- Covers the lock of a hand valve between nut and handle, and carries the open/shut legend, which is read from above.
- Datum: the nut's top face, on which it stands; angles from +X.
- Inside: a fixed 19.95 mm barrel up to 13 mm, then a turning collar of 19.5 mm.
- Above: the handle's underside, at 20.5 mm. Its two windows show the sleeve's top face from 10 to 12.7 mm off the axis, at 26° to 42° and 138° to 154° when shut, and 90° further round when open.
- Lock slide: 1.5 mm thick, 10.6 to 12.1 mm from the axis, 5.7 mm wide here. It swings from -90° to 0° and dips to 3 mm. The sleeve goes on after it, over its 8.6 mm wide head.
- The legend must not shift: the barrel has a 3.1 mm pit at 90°, height 8, its floor 6 mm from the axis.
- Neighbours leave a 29.2 mm square. The valve has little mass to spare.
- 6,000 a year, indoors, up to 120 °C.

Nothing loads this part, so mass and marking choose the material. In 6061 its 4.7 cm³ weigh about 13 g; steel would weigh 37 g. Clear anodising gives a hard face for the legend.

It is a ring, 28.6 mm across and 20.2 high, with a 20 mm bore that locates it on the barrel. A foot, 22 mm across and 1.4 high, stands on the nut.

The slide needs a curved pocket, 5.4 mm wide on a 10.4 mm radius. It sweeps 106 degrees, a little past both ends of the swing. The pocket is cut right through, since the sleeve has to pass down over the slide. The wall left outside it is 1.2 mm.

An M3 set screw goes through the solid side, with 4.3 mm of thread, into the barrel's pit. It fixes height and angle together, so the legend always faces the right way.

With a blank top face the valve would not show whether it is open. So before the sleeve is fitted, two words are lasered black into the anodised face, centred 11.4 mm from the axis: "SHUT" at 34° and "OPEN" at -124°. Each is 3 mm wide and 1.5 mm high, in narrow capitals, to fit the 16° that a window shows. SHUT has its head outward and OPEN has its head to the axis, so both read from the same side. Each shows in one window, and only in its own state.

CAD program (build123d, mm):

```python
"""Sleeve."""

from build123d import *

OUTER_D = 28.6  # nut, sleeve and handle
EDGE = 0.3
BONNET_D = 20
SLEEVE_H, SLEEVE_GAP = 20.2, 1.4
SLEEVE_FOOT_D = 22
SLEEVE_SCREW_Z = 8
POCKET_R, POCKET_W, POCKET_START, POCKET_ARC = 10.4, 5.4, -98, 106  # room for the lock slide
SCREW = 3
ON_FLOOR = (Align.CENTER, Align.CENTER, Align.MIN)

with BuildPart() as sleeve:
    with Locations((0, 0, SLEEVE_GAP)):
        Cylinder(OUTER_D / 2, SLEEVE_H - SLEEVE_GAP, align=ON_FLOOR)
    chamfer(sleeve.edges().filter_by(GeomType.CIRCLE), EDGE)
    Cylinder(SLEEVE_FOOT_D / 2, SLEEVE_GAP, align=ON_FLOOR)
    Hole(BONNET_D / 2)
    # Pocket in which the lock slide swings; it runs through, as the sleeve goes on over the slide
    with BuildSketch():
        with BuildLine():
            path = CenterArc((0, 0), POCKET_R, POCKET_START, POCKET_ARC)
        SlotArc(path, POCKET_W)
    extrude(amount=SLEEVE_H, mode=Mode.SUBTRACT)
    with BuildSketch(Plane((0, 0, SLEEVE_SCREW_Z), z_dir=(0, 1, 0))):
        Circle(SCREW / 2)
    extrude(amount=OUTER_D, mode=Mode.SUBTRACT)

# Legend, lasered black into the anodised top face, 11.4 from the axis: SHUT at 34 degrees, OPEN at -124; each 3 x 1.5
result = sleeve.part
```
